On each side of a standing frame, the trunk belt that holds the patient upright needs an anchor under the forearm support. The support is a steel plate 276 mm long; its underside is the datum. The belt is 50 mm webbing standing on edge, its middle 48 mm below the datum. It comes from the back pad, passes outside the anchor and returns to the chest pad, and must slide freely. It turns at two points, 69 mm to each side of the plate's middle. A slumping patient pulls inward, square to the plate's long edge, with 850 N at each point; one point alone must stand 1700 N. With the support at its lowest, the housing below is 108 mm under the datum. 600 a year.

The belt's pull bends whatever hangs down, so I keep the hanging parts short and thick. The bracket is one flat piece of 8 mm S355, laser-cut. A web, 252 mm long and 17 mm high, is welded under the support plate, and two fingers, 26 mm wide, hang from it to 83 mm below. That stays clear of the housing.

Each finger has a 54 x 6 mm slot whose inner edge is at 69 mm, where the belt turns. The belt goes out through one and back in through the other.

The belt bears on the slot's inner side, which is 15 mm wide 24 mm above the pull. Alone it would see 1700 × 24 / 161 mm³ = 253 MPa, where S235 would yield. Radii of 12 mm ease the roots of the fingers. The piece is tumbled after cutting, so that the slots don't chafe the webbing.

The model, in CadQuery:

```python
"""Belt bracket. It hangs from the forearm plate; the belt slides out through one finger's slot and in through the other's."""

import cadquery as cq

SIDES = (-1, 1)
ARM_PLATE_Z = 1160
ARM_PLATE = (276, 110, 5)
BELT_Z = 1112
BELT_W = 50
BELT_BRACKET_T, BELT_WEB, FINGER_X, FINGER_W, FINGER_R, BELT_SLOT_X, BELT_SLOT = 8, 17, 68, 26, 12, 69, 6

drop = ARM_PLATE_Z - BELT_Z
finger_h = drop + BELT_W / 2 + 10

fingers = (
    cq.Workplane("XZ")
    .pushPoints([(s * FINGER_X, -finger_h / 2) for s in SIDES])
    .rect(FINGER_W, finger_h)
    .extrude(BELT_BRACKET_T / 2, both=True)
)
slots = (
    cq.Workplane("XZ")
    .pushPoints([(s * (BELT_SLOT_X + BELT_SLOT / 2), -drop) for s in SIDES])
    .rect(BELT_SLOT, BELT_W + 4)
    .extrude(BELT_BRACKET_T / 2, both=True)
    .edges("|Y")
    .fillet(2)
)
bracket = (
    cq.Workplane("XZ")
    .center(0, -BELT_WEB / 2)
    .rect(ARM_PLATE[0] - 24, BELT_WEB)
    .extrude(BELT_BRACKET_T / 2, both=True)
    .union(fingers)
    .edges("|Y and (not (<Z or >Z or <X or >X))")
    .fillet(FINGER_R)
    .edges("|Y and (<Z or <X or >X) and (not >Z)")
    .fillet(5)
    .cut(slots)
)

result = bracket
```
